- Upper stop for the coil spring that presses a robot's drive wheel to the floor.
- Measure from the spring's axis, at the height of the chassis wall's top edge.
- The wall's top is 9.5 mm wide and lies 9 to 18.5 mm inboard of the axis. It has two M5 threads, 13.8 mm inboard and 20 mm apart along the wall.
- The spring's upper end sits at that same height: 16 mm outside, 11 mm inside. It must stay centred.
- It pushes up with 221 N at rest and 305 N with the wheel fully raised, many times a day.
- Left and right should be one piece; 80 a year.

The spring stands beside the wall, not under it, so the perch is a short cantilever. A flat plate is enough: 30 × 36 mm, laser-cut from 6.35 mm 6061, with holes and thread made in a jig.

The weakest section runs through the two screw holes, where 25 mm of width is left. At full travel it sees 305 × 13.8 = 4,200 N mm, or 25 MPa. The plate also pries on its screws: about its inboard edge, 305 × 18.5 / 4.8 gives 1.2 kN on the pair, well within two M5.

An M6 thread on the spring's axis takes a cap screw from below. Its 10 mm head sits inside the 11 mm spring and centres it, so the plate needs no turned spigot. The outline is symmetrical along the wall, and the plate serves either side when turned round.

CAD program (CadQuery, mm):

```python
"""Spring perch. Lies on the side wall, and its screws draw it down on the spring; left and right are the same piece. Its origin is on the spring's axis."""

import cadquery as cq

CLEAR = {2: 2.4, 3: 3.4, 4: 4.5, 5: 5.5, 6: 6.6, 8: 9}  # ISO 273, medium
WALL_T = 9.53
CASTER_T = 6.35
WALL_X = 150
WALL_OUT = WALL_X + WALL_T
ROCKER_X = (WALL_OUT + 3, WALL_OUT + 15)
PERCH, PERCH_SCREWS = (30, 18), (-10, 10)  # the plate over the spring: its width and half length, and its screws along y

WALL_MID = WALL_X + WALL_T / 2
ROCKER_MID = sum(ROCKER_X) / 2

(width, half), x0 = PERCH, WALL_X - ROCKER_MID
perch = (
    cq.Workplane("XY")
    .moveTo(x0 + width / 2, 0)
    .rect(width, 2 * half)
    .extrude(CASTER_T)
    .edges("|Z")
    .fillet(4)
    .faces(">Z")
    .workplane(origin=(0, 0, 0))
    .pushPoints([(WALL_MID - ROCKER_MID, y) for y in PERCH_SCREWS])
    .hole(CLEAR[5])
    .pushPoints([(0, 0)])
    .hole(6)
)

result = perch
```
